Please design the door of a floor-standing control cabinet in a dusty packing hall.

Datum: the cabinet's front plane, at the middle of its lower edge. The cabinet is 600 mm wide and 1,170 high. The seal bears on that plane: on side strips 32 mm wide, on a sill from 3 to 53 mm up and on a lintel from 1,118 to 1,168. The seal is a glued hollow strip, 20 wide and 18 thick, to be squeezed by 2 mm.

Two weld-on lift-off hinges sit on the left, seen from the front, at heights 200 and 970. Their leaves lie on the side faces and reach 14 mm in front of the plane. Two quarter-turn locks have 22 mm bodies with 20 mm flats, and a grip of 20 mm from the door's outer face to the back of the 2 mm side strip. Their 45 mm cams must lap that strip by 10 mm. The door also needs an M6 earth point. 150 a year.

Lock and seal set the depth. A grip of 20 mm less the 2 mm strip puts the outer face 18 mm in front of the cabinet. With 2 mm sheet, 16 mm remains inside, which squeezes the 18 mm seal by the 2 mm asked for.

The door is laser-cut from DC01 and flanged along both long sides. The flanges stiffen it over its height and give the hinge leaves a face to be welded to. They stop 2 mm short of the cabinet, so the door closes on its seal and not on metal.

It is 600 mm wide and 1,120 high, from 25 to 1,145 mm, so a seal set just inside its edges lands on sill and lintel. The locks sit 233 mm from the middle: the strip's edge at 268, plus 10 of lap, less 45 of cam. Their cut-outs have two flats, so the bodies cannot turn. A 6.6 mm hole takes the earth point.

The model, in FreeCAD:

```python
"""Cabinet door. The cabinet's front plane lies at y = 1090 (CABINET_BACK) and its lower edge at z = 0; y points out of the cabinet, and x to the left as one faces the door."""

import math

import FreeCAD as App
import Part
from FreeCAD import Vector

X, Y, Z = Vector(1, 0, 0), Vector(0, 1, 0), Vector(0, 0, 1)


def grid(xs, ys):
    return [(x, y) for x in xs for y in ys]


def row(count, pitch, middle=0.0):
    return [middle + pitch * (k - (count - 1) / 2) for k in range(count)]


CLEAR = {3: 3.4, 4: 4.5, 5: 5.5, 6: 6.6, 8: 9, 10: 11, 12: 13.5, 16: 17.5, 20: 22}
EDGE_BREAK = 0.25  # on the cut edges that a hand meets, where the piece is too large for the tumbler
CABINET_W = 600
CABINET_BACK = 1090
CABINET_H = 1170
SHEET = 2
RETURN = 32
STRIP_L = CABINET_W - 2 * RETURN
DOOR_D = 18
DOOR_GAP = 2
DOOR_EDGE = 25
CAM_L, CAM_LAP, LOCK_D, LOCK_FLATS = 45, 10, 22, 20
LOCKS = grid((STRIP_L / 2 + CAM_LAP - CAM_L,), row(2, 570, CABINET_H / 2))
DOOR_EARTH = (-200, 120)


def door_face(x, z):
    """A point on the door's front, with x to the right as one faces it."""
    return Vector(-x, CABINET_BACK + DOOR_D, z)


def block(half, near, far, bottom, top, r):
    """A block whose two upright edges at y = far are rounded."""
    box = Part.makeBox(2 * half, far - near, top - bottom, Vector(-half, near, bottom))
    uprights = [e for e in box.Edges if e.BoundBox.ZLength > 1 and abs(e.CenterOfMass.y - far) < 0.01]
    return box.makeFillet(r, uprights)


def lock_hole(x, z):
    """The usual cut-out for quarter-turn locks."""
    r = LOCK_D / 2 + 0.25
    f = (LOCK_FLATS + 0.2) / 2
    w = math.sqrt(r**2 - f**2)
    a, b = door_face(x + w, z - f), door_face(x + w, z + f)
    c, d = door_face(x - w, z + f), door_face(x - w, z - f)
    wire = Part.Wire([
        Part.Arc(a, door_face(x + r, z), b).toShape(),
        Part.LineSegment(b, c).toShape(),
        Part.Arc(c, door_face(x - r, z), d).toShape(),
        Part.LineSegment(d, a).toShape(),
    ])
    return Part.Face(wire).extrude(Y * -SHEET)


half, near, far = CABINET_W / 2, CABINET_BACK + DOOR_GAP, CABINET_BACK + DOOR_D
bottom, top = DOOR_EDGE, CABINET_H - DOOR_EDGE

# folded sheet with bends of inner radius SHEET
door = block(half, near, far, bottom, top, 2 * SHEET)
door = door.cut(block(half - SHEET, near, far - SHEET, bottom, top, SHEET))
door = door.cut(Part.makeCylinder(CLEAR[6] / 2, SHEET, door_face(*DOOR_EARTH), Y * -1))
for lock in LOCKS:
    door = door.cut(lock_hole(*lock))


def is_sharp(edge):
    """The sharp outside edges; the earth hole lies under its screw and stays as cut."""
    c = edge.CenterOfMass
    at_end = min(abs(c.z - bottom), abs(c.z - top)) < 0.01
    at_rim = abs(c.y - near) < 0.01
    at_lock = abs(c.x + LOCKS[0][0]) < LOCK_D / 2 + 1 and edge.BoundBox.YLength < 0.01
    return at_end or at_rim or at_lock


door = door.makeChamfer(EDGE_BREAK, [e for e in door.Edges if is_sharp(e)])

result = door
Part.show(result)
```
